- Seals the vacuum end of an alumina insulator tube and carries the live contact through it at 7 kV.
- Datum: a collar face on the insulator. From it, a metallised band 9 mm across runs 3 mm toward the vacuum; the collar is 10 mm across.
- The contact is 2.4 mm in diameter, on a pin with a 3.5 mm shoulder on the vacuum side. Its tip must lie 5 mm from the datum.
- A plug's insulating nose, 5.8 mm across, reaches in to 10 mm from the datum.
- Round it all is an earthed shell, 15 mm inside. Its floor is 21.5 mm from the datum and has a 9 mm opening, through which titanium vapour arrives.
- At least 2.5 mm of vacuum to earthed metal. Bakes at 300 °C must not crack the ceramic.
- 1,000 a year.

Ceramic cracks if stiff metal pulls on it, so the cup is turned from Kovar, whose expansion is close to alumina's, and has a skirt only 0.35 mm thick. The 9.1 mm bore leaves braze room over the band. Of its 11 mm depth, 3 mm grips the ceramic and 8 mm is free to flex.

The outside is 9.8 mm, with no plus tolerance. That is wider than the 9 mm opening ahead, so the cup shades the ceramic behind it from vapour. What clears the cup's edge is heading outward, and so misses the collar too, though that stands 0.1 mm proud of the cup.

The outside also leaves 2.6 mm to the shell. At 10 mm it would leave exactly 2.5 mm, the least allowed, and nothing for error: the 0.1 mm of braze play on the band lets the cup sit 0.05 mm off centre, which would leave only 2.45 mm. The joints between insulator and shell have play as well. So during brazing a bush in the shell's opening, close round the pin's shoulder, holds the cup within 0.1 mm of the shell's axis; the pin's play in the cup takes 0.05 mm of that, and the bush may take the rest. At worst, 2.5 mm is left.

The cup is 15 mm long, which keeps 6.5 mm to the shell's floor. Its own floor is 4 mm thick and starts 11 mm from the datum, 1 mm beyond the plug's nose. A 2.5 mm hole through that thickness holds the pin straight and gives a long braze. The contact ends well inside the live skirt, so the air round it bears almost no field.

The part in OpenSCAD (millimetres):

```openscad
// Inner cup. z = 0 is the floor's vacuum face; the open rim, at z = 15, butts on the datum, the insulator's collar face.
// Free for 8 mm between ceramic and floor. It is live, so the air round the contact within bears no field.

$fn = 96;

BRAZE_PLAY = 0.1;
TIP_CHAMFER = 0.3;
CONTACT_D = 2.4;
BAND_D = 9;
CUP_D = 9.8;  // no plus tolerance: the gap to the earthed shell hangs on it
CUP_BORE = BAND_D + BRAZE_PLAY;
CUP_FLOOR = 4;
INNER_CUP_L = 15;
eps = 0.01;

// One diameter of a round piece.
module barrel(d, z0, z1) {
    translate([0, 0, z0])
        cylinder(h = z1 - z0, d = d);
}

difference() {
    hull() {
        barrel(CUP_D - 2 * TIP_CHAMFER, 0, INNER_CUP_L);
        barrel(CUP_D, TIP_CHAMFER, INNER_CUP_L);
    }
    barrel(CUP_BORE, CUP_FLOOR, INNER_CUP_L + eps);
    barrel(CONTACT_D + BRAZE_PLAY, -eps, CUP_FLOOR + eps);
}
```
